A drone's pilot tilts the nose camera by finger, from level to straight down, and this front half of the tilting housing holds the camera and gives the finger its grip. From the tilt axis (x along it, y forward), the housing turns in a gap 11 mm wide and 12.4 mm across, with 3.2 mm bearings out to x = ±8.2 that also hold friction rings of 3 mm bore and 1 mm cord, and its nose passes a 10.1 mm round opening. The camera body is 6.5 mm square and 2.4 deep, with a lens 5 mm across and 2.6 long; a rear half meets this one at y = 0 and enters it with tongues reaching to x = ±4.14. Friction is up to 10 mN·m, and 200,000 are needed a year.

The housing is split on its axis, so the camera can be laid in and each half draws straight out of its mould. It is ABS, which glues well to the other half.

The shell is half a drum of 12 mm diameter and 10.6 mm width, with 1.1 mm walls. That leaves 0.2 mm to the gap on every side. Half of each 3 mm stub axle is moulded on, out to x = ±7.9, so no separate pin is needed.

A 10 mm round bezel stands forward to y = 6.9. Behind it a 6.7 mm square pocket stops the camera body at y = 3.9. The lens then ends 0.4 mm behind the bezel's front, protected from flat surfaces. The opening round it widens to 7.3 mm, and the bezel's front is shaped into four petals.

The part in FreeCAD (millimetres):

```python
"""Barrel front."""

import FreeCAD as App
import Part
from FreeCAD import Vector

PLAY = 0.1  # a side, between mouldings
ROOT_R = 0.3
CHEEK_R = 6
BARREL_X = 5.3
BARREL_WALL = 1.1
BEZEL_D, BEZEL_Y, HOOD_D, HOOD_DEPTH, PETAL_R = 10, 6.9, 7.3, 0.9, 7.5
STUB_D, STUB_X = 3, 7.9
CAMERA_W, CAMERA_H, LENS_D, LENS_L = 6.5, 2.4, 5, 2.6  # module body

FORWARD = Vector(0, 1, 0)


def turned(r0, r1, y0, y1):
    """A cone about y, from radius r0 at y0 to r1 at y1."""
    cone = Part.makeCone(r0, r1, y1 - y0, Vector(0, y0, 0), FORWARD)
    return cone.rotated(Vector(0, 0, 0), FORWARD, 25)


def axle(y, z, d, x0, x1):
    return Part.makeCylinder(d / 2, x1 - x0, Vector(x0, y, z), Vector(1, 0, 0))


def barrel_half(way):
    """The drum's front (1) or rear (-1) shell with its half of the stub axles."""
    def side(x):
        points = [(x, 0), (x - 0.14, way * 8), (0.14 - x, way * 8), (-x, 0), (x, 0)]
        wire = Part.makePolygon([Vector(px, py, -8) for px, py in points])
        return Part.Face(wire).extrude(Vector(0, 0, 16))

    half = axle(0, 0, 2 * CHEEK_R, -BARREL_X - 1, BARREL_X + 1).common(side(BARREL_X))

    stubs = axle(0, 0, STUB_D, -STUB_X, STUB_X)
    stubs = stubs.makeChamfer(0.3, [e for e in stubs.Edges if isinstance(e.Curve, Part.Circle)])
    half = half.fuse(stubs.common(side(STUB_X + 1))).removeSplitter()

    hollow = axle(0, 0, 2 * (CHEEK_R - BARREL_WALL), -BARREL_X, BARREL_X).common(side(BARREL_X - BARREL_WALL))
    hollow = hollow.makeFillet(ROOT_R, [e for e in hollow.Edges if not isinstance(e.Curve, Part.Line)])
    return half.cut(hollow)


CAMERA_BACK = BEZEL_Y - 0.4 - LENS_L - CAMERA_H

seat, floor = CAMERA_BACK + CAMERA_H, BEZEL_Y - HOOD_DEPTH + 0.05

bezel = turned(BEZEL_D / 2, BEZEL_D / 2 - 0.35, 3.4, BEZEL_Y)
petal_y = BEZEL_Y - PETAL_R - 0.02
petals = axle(petal_y, 0, 2 * PETAL_R, -BEZEL_D, BEZEL_D)  # the lens hood's four petals
petals = petals.fuse(Part.makeCylinder(PETAL_R, 2 * BEZEL_D, Vector(0, petal_y, -BEZEL_D), Vector(0, 0, 1)))
bezel = bezel.common(petals)

front = barrel_half(1).fuse(bezel)

pocket_w = CAMERA_W + 2 * PLAY
front = front.cut(Part.makeBox(pocket_w, seat, pocket_w, Vector(-pocket_w / 2, 0, -pocket_w / 2)))
front = front.cut(Part.makeCylinder(LENS_D / 2 + PLAY, BEZEL_Y, Vector(0, 0, 0), FORWARD))
front = front.cut(turned(HOOD_D / 2 - 0.2, HOOD_D / 2, floor, BEZEL_Y))

result = front
Part.show(result)
```
